- Covers three infrared LEDs (940 nm) in the far edge of a toy's controller and lets their light out.
- Datum: middle of the notch, on the plane of the window's inner seat; z points outward.
- Notch in the rear case: 5.6 mm high, 30.2 mm wide at the front case's edge; both ends lean in by 4° from there. The front case closes it.
- Case edge at the middle: z 4.3 at the front case, falling back to z 3.5 at the notch's foot. The wall beside the notch is 1.5 mm thick; its inner face comes nearest to the posts at the foot, at z 1.8.
- Two posts inside: 3 mm wide, at x ±16.4, faces at z −0.15.
- LED noses: 3 mm across, at x −8, 0 and 8, reaching z −0.4.
- A child's finger pushes inward with 30 N.
- Needed: 50,000 a year.

The window must look black, pass 940 nm and survive a finger, so it is dark polycarbonate, injection moulded.

It is a shallow tray. The pane fills the notch, with ends that lean 4° like the notch's, and comes out to z 4.3 with a 0.5 mm edge radius: flush at the front case, 0.8 mm proud at the notch's foot. The back is hollowed to leave walls of about 1.2 mm, which keeps the light path short and avoids sink marks. The hollow's inner edges are rounded by 0.6 mm.

Ears 2.6 mm long and 1.7 mm thick stand out at both ends. They lie behind the case's wall, so the window can't fall out, and in front of the posts, so it can't be pushed in. A push at one end puts nearly all of the 30 N on one ear, about 1.5 mm from its root: 45 N·mm over 2.6 mm³ is 17 MPa, a little over a quarter of what polycarbonate bears. The two case halves trap it without screws or glue.

The ears are thicker than the tray's walls because the case's inner face comes no nearer than z 1.8: ears of 1.2 mm would let the window slide out by 0.6 mm and rattle. At 1.7 mm they leave 0.1 mm at the wall, which with the 0.15 mm at the posts makes 0.25 mm of play. A slight sink mark at the ears is hidden by the case.

CAD program (OpenSCAD, mm):

```openscad
// Infrared window. Its ears lie on z = 0 and its pane faces +z.

$fn = 96;

DRAFT = 1;  // degrees, on the pane's and the hollow's walls
SHUT_OFF = 4;  // degrees, the lean of the pane's ends, as in the notch
CASE_Y = 47.5;
WINDOW_W = 30;
WINDOW_H = 5.5;
WINDOW_EAR_Y = 43.2;
WINDOW_WALL = 1.2;
WINDOW_EAR_T = 1.7;  // leaves 0.1 at the inner face of the case's wall

eps = 0.01;
steps = 24;  // facets across a rounded edge

// How far a drafted wall moves over that height.
function lean(height, degrees = DRAFT) = abs(height) * tan(degrees);

high = CASE_Y - WINDOW_EAR_Y;
top_w = WINDOW_W / 2 - lean(WINDOW_H, SHUT_OFF);
pane = [
    [-WINDOW_W / 2, -WINDOW_H / 2],
    [WINDOW_W / 2, -WINDOW_H / 2],
    [top_w, WINDOW_H / 2],
    [-top_w, WINDOW_H / 2]
];

// A polygon drawn in by inset, with rounded corners.
module outline(points, inset = 0, radius = 0) {
    if (radius > 0)
        offset(r = radius) offset(delta = -inset - radius) polygon(points);
    else
        offset(delta = -inset) polygon(points);
}

// A convex outline raised from z0 to z1, narrowing by its draft,
// with the edge of its flat top rounded by crown. It starts eps below z0.
module crowned(points, z0, z1, crown, inset = 0, radius = 0) {
    centre_z = z1 - crown;
    centre_in = lean(centre_z - z0) + crown / cos(DRAFT);
    arc = [
        for (i = [0 : steps])
            let (a = DRAFT + (90 - DRAFT) * i / steps)
            [centre_in - crown * cos(a), centre_z + crown * sin(a)]
    ];

    hull()
        for (p = concat([[0, z0]], arc))
            translate([0, 0, p[1] - eps])
                linear_extrude(eps)
                    outline(points, inset + p[0], max(radius - p[0], 0));
}

difference() {
    union() {
        translate([-WINDOW_W / 2 - 2.6, -WINDOW_H / 2, 0])
            cube([WINDOW_W + 2 * 2.6, WINDOW_H, WINDOW_EAR_T]);
        crowned(pane, WINDOW_EAR_T, high, 0.5);
    }
    // hollow
    crowned(pane, 0, high - WINDOW_WALL, WINDOW_WALL / 2,
            WINDOW_WALL - 0.05, WINDOW_WALL / 2 + 0.2);
}
```
